On a manipulator's outer arm, the elbow brake and the end stop both need a seat behind the elbow spindle. The arm is a 100 mm square steel box with 6 mm corners that ends only 60 mm behind the spindle's axis, or 64 mm with its end cap, so something has to reach further.

From that axis, looking backward:
- the spindle, 60 mm in diameter, comes up through the box and is welded to what you design;
- a steel stop block, 46 x 48 mm, is welded on from 62 to 108 mm; a hard swing may hit it sideways with some 8 kN at 100 mm, about 16 mm above its foot;
- the brake caliper sits on two M12 shoulder screws at 191 mm, 52 mm either side. It brakes with 1.15 kN sideways at 150 mm.

The caliper's adjusting stud, with an M10 nut, sticks out 10.5 mm below its lower face, at 150 mm, and the caliper is slid on from the rear. We build 30 a year.

One flat plate, welded on top of the box and round the spindle, can carry both jobs. The stop governs: at the end of the box, 8 kN acting 40 mm further out bends the plate edgewise by 320 N m. With 80 x 12 mm of S355 that is 25 MPa. The blow also lands 22 mm above the middle of the plate's thickness, and twists it by 176 N m: some 50 MPa of shear, to which the sideways force itself adds up to 12.5 MPa. Together that is at most about 110 MPa, under a third of the yield strength.

Twelve millimetres also gives the M12 screws about 8 mm of engaged thread below their undercut. These holes are tapped after welding, so that heat and spatter don't spoil them.

The plate is 268 mm long and laser-cut. Over the box it is 80 mm wide, which leaves flat steel on both sides for a fillet weld. At the rear it widens to 136 mm for the caliper's screws. A 25 mm notch, open to the rear, lets the adjusting nut slide in with the caliper and stay within reach. The spindle's hole is 60.4 mm. It is painted with the arm.

The part in build123d (millimetres):

```python
"""Tail deck. Lies on the arm's box at z = 0, round the spindle's axis, and carries the elbow's stop block and caliper at +x, which is backward."""

from build123d import *

SLIP = 0.2  # a round piece in the hole that it is slipped into, to be welded or clamped
DISC_D = 340
PAD_IN = 20
BRAKE_R = DISC_D / 2 - PAD_IN
CALIPER_BACK = 58
CALIPER_DEEP = 24
CALIPER_WING = 16
CALIPER_NOTCH, EAR_W, EAR_T = 25, 80, 12
GUIDE_PIN_X = 41
SMALL_BRAKE = dict(bore=63, side=75.5, length=78, holes=56.5, through=6.8, rod=16, out=8, thread=10, deep=16, push=1500, screw=(6, 90), pins=104)
TERMINAL_TAIL = 60
ELBOW_SPIGOT = 60
SIDES = (-1, 1)


def outline(*corners):
    """A closed outline through corners (x, y) or (x, y, radius)."""
    with BuildSketch() as flat:
        Polygon(*[corner[:2] for corner in corners], align=None)
        for x, y, *radius in corners:
            if radius:
                fillet(flat.vertices().sort_by_distance((x, y, 0))[0], radius[0])
    return flat.sketch


def holes(places, diameter):
    """Round holes, to take out of a sketch."""
    with BuildSketch() as flat:
        with Locations(*places):
            Circle(diameter / 2)
    return flat.sketch


def guide_pins(size, radius=0):
    return [(radius + GUIDE_PIN_X, side * size["pins"] / 2) for side in SIDES]


def mirrored(half):
    """The corners of an outline that is symmetric about x, from those above it."""
    return [*[(x, -y, *radius) for x, y, *radius in half[::-1]], *half]


def caliper_ear(size, radius):
    """The corners above x, from the tip inward, of the plate under a caliper whose pads stand at this radius."""
    wide = size["pins"] / 2 + CALIPER_WING
    return [(radius + CALIPER_BACK, wide, 8), (radius + CALIPER_DEEP, wide, 8), (radius - PAD_IN, size["holes"] / 2 + 12, 20)]


def caliper_seat(size, radius):
    """The M12 holes of the caliper's guide pins, and the notch that clears its adjusting nut."""
    with BuildSketch() as flat:
        add(holes(guide_pins(size, radius), 12))
        with Locations((radius + CALIPER_BACK, 0)):
            SlotCenterToCenter(2 * CALIPER_BACK, CALIPER_NOTCH)
    return flat.sketch


with BuildPart() as deck:
    with BuildSketch():
        add(outline(*mirrored([*caliper_ear(SMALL_BRAKE, BRAKE_R), (-TERMINAL_TAIL, EAR_W / 2, 6)])))
        Circle((ELBOW_SPIGOT + 2 * SLIP) / 2, mode=Mode.SUBTRACT)
        add(caliper_seat(SMALL_BRAKE, BRAKE_R), mode=Mode.SUBTRACT)
    extrude(amount=EAR_T)

result = deck.part
```
